A gearbox in a robot's elbow turns the forearm through a spur pair, and this is the driving gear, at up to 26 N m in both directions. Its seat is a 14 mm shaft, 35 mm long from the gearbox's face, with a shoulder at 7 mm and a 5 mm key from 15 to 34 mm. The mating wheel has 90 teeth of module 1.25, lies 22.5 to 36.5 mm from the same face and 71.25 mm off the shaft's axis. Grease surrounds the pair, and this gear turns in a well of 38 mm diameter that ends at 39.5 mm. Play matters, since it shows at the torch: at assembly an eccentric pin shifts the gearbox by up to 0.2 mm either way, until the pair has 0.02 mm of backlash at its tightest. A year's need is 300 gears.

With 71.25 mm between centres, the gear has 2 x 71.25 / 1.25 − 90 = 24 teeth and a 32.4 mm tip, which clears the well. The toothed part runs from 20.5 to 37.5 mm, past the wheel on both sides, so small errors along the shaft don't cost face width.

Behind the teeth a 26 mm hub stands on the shaft's shoulder. It gives the M4 set screw 6 mm of wall, away from the teeth. The key's side carries 26 / 0.007 = 3.7 kN over 2 x 19 mm, or 98 MPa. Retaining compound in the bore takes up the key's play, so that the gear doesn't rock on its shaft when the torque reverses. Above the keyway 4.1 mm of metal is left under the tooth roots.

The blank is turned from 16MnCr5, keyed and hobbed, and its teeth are case-hardened. The bore is ground afterwards so that the gear runs true. The teeth are thinned by only 0.01 mm to keep play small.

CAD program (CadQuery, mm):

```python
"""J4 pinion."""

import math
import cadquery as cq

KEYWAY = (5, 9.3)  # DIN 6885: width, depth from the axis


def polar(radius, angle):
    return radius * math.cos(math.radians(angle)), radius * math.sin(math.radians(angle))


def involute(module, teeth, backlash):
    """One flank from root to tip, as (radius, angle from the tooth's middle); 20 degree pressure angle."""
    pitch, pressure = module * teeth / 2, math.radians(20)
    base, root, tip = pitch * math.cos(pressure), pitch - 1.25 * module, pitch + module
    half = (math.pi * module / 2 - backlash) / (2 * pitch) + math.tan(pressure) - pressure
    low = max(base, root)
    flank = []
    for t in (0, 0.25, 0.6, 1):
        r = low + (tip - low) * t
        a = math.acos(min(1, base / r))
        flank.append((r, half - math.tan(a) + a))
    return flank if low == root else [(root, flank[0][1]), *flank]


def spur_outline(module, teeth, backlash):
    flank = involute(module, teeth, backlash)
    tooth = [(r, -a) for r, a in flank] + flank[::-1]
    return [polar(r, math.degrees(a) + 360 * k / teeth) for k in range(teeth) for r, a in tooth]


J4_COLLAR = 7  # height of the shoulder that a pinion stands on
J4_LEDGE = 289
J4_MODULE = 1.25
J4_PINION_TEETH = 24
J4_BACKLASH = 0.01
DRIVE_PLATE_THICK = 9.5
DRIVE_PLATE_FACE = J4_LEDGE - DRIVE_PLATE_THICK
J4_GEAR_X = (302, 316)
J4_PINION_BORE, J4_PINION_HUB = 14, 13
J4_PINION_Z = (J4_COLLAR, J4_GEAR_X[0] - 2 - DRIVE_PLATE_FACE, J4_GEAR_X[1] + 1 - DRIVE_PLATE_FACE)  # hub from, teeth from, to
J4_PINION_HOLE = (4, 14)  # diameter, height

start, near, far = J4_PINION_Z
bore = J4_PINION_BORE / 2
tip = J4_MODULE * (J4_PINION_TEETH + 2) / 2 - 0.05
edge = 0.4  # lead-in chamfer on each square outside corner

# turned blank
blank = (
    cq.Workplane("XZ")
    .polyline([
        (bore + edge, start),
        (J4_PINION_HUB - edge, start),
        (J4_PINION_HUB, start + edge),
        (J4_PINION_HUB, near),
        (tip - edge, near),
        (tip, near + edge),
        (tip, far - edge),
        (tip - edge, far),
        (bore + edge, far),
        (bore, far - edge),
        (bore, start + edge),
    ])
    .close()
    .revolve(360, (0, 0), (0, 1))
)

# tooth gaps
gaps = (
    cq.Workplane("XY", origin=(0, 0, near))
    .circle(J4_MODULE * (J4_PINION_TEETH + 4) / 2)
    .polyline(spur_outline(J4_MODULE, J4_PINION_TEETH, J4_BACKLASH))
    .close()
    .extrude(far - near)
)

width, depth = KEYWAY
keyway = cq.Workplane("XY", origin=(0, 0, start)).box(depth, width, far - start, centered=(False, True, False))

# tapped hole through one side of the hub
diameter, height = J4_PINION_HOLE
screw_hole = cq.Workplane("YZ", origin=(0, 0, height)).circle(diameter / 2).extrude(-J4_PINION_HUB - 1)

result = blank.cut(gaps).cut(keyway).cut(screw_hole)
```
